Eight prismatic battery cells of 5.4 kg each stand in a row in a coated steel bay, 177 mm wide and 593.6 mm long, and need an insulating layer between them and the floor, in a string of up to 58.4 V. The buyer lays it in by hand and slides the cells along it; before the row is squeezed, its front end, with an upright insulating sheet, stands 7 mm ahead of the bay and is then pushed back by a clamping plate whose lower edge is 11.5 mm above the floor. Ahead of the bay the floor is free for 20 mm; cells may reach 55 °C, and 6,000 liners are needed a year.

The liner has to insulate and also serve as a sliding surface. A loose film could wrinkle or be cut by a can's edge, so I use glass-epoxy sheet, G10, 1 mm thick. It stays flat under the cells and isn't softened by 55 °C. It is routed to a plain rectangle with 1 mm corners, which needs no die.

The width is 176.5 mm, so it drops into the 177 mm bay with 0.25 mm each side. The length is 608.1 mm, longer than the bay. With 0.25 mm left at the rear, it runs 14.75 mm out at the front. The unsqueezed row stands 7 mm ahead of the bay, so its front sheet still has 7.75 mm of liner before it and slides back without dropping off an edge. The clamping plate passes 10.5 mm above this apron.

Nothing fixes the liner; the cells' weight holds it down.

The part in CadQuery (millimetres):

```python
"""Floor liner."""

import cadquery as cq

SHEET_R = 1
CELL_T = 71.7
CELLS = 8
LINER = 1
END_LINER = 3
PAD_GAP = 2
CELL_PITCH = CELL_T + PAD_GAP
ROW_L = CELLS * CELL_PITCH - PAD_GAP
BAY_W = 177
BAY_L = ROW_L + 2 * END_LINER
LINER_PLAY, LINER_APRON = 0.5, 15  # the floor liner runs on under the pressure plate, so an unsqueezed row and its end liner stand on it
FLOOR_SHEET = (BAY_W - LINER_PLAY, BAY_L + LINER_APRON - LINER_PLAY, LINER)


def slab(width, length, t, r=SHEET_R):
    return (
        cq.Workplane("XY")
        .box(width, length, t, centered=(True, True, False))
        .edges("|Z")
        .fillet(r)
    )


result = slab(*FLOOR_SHEET)
```
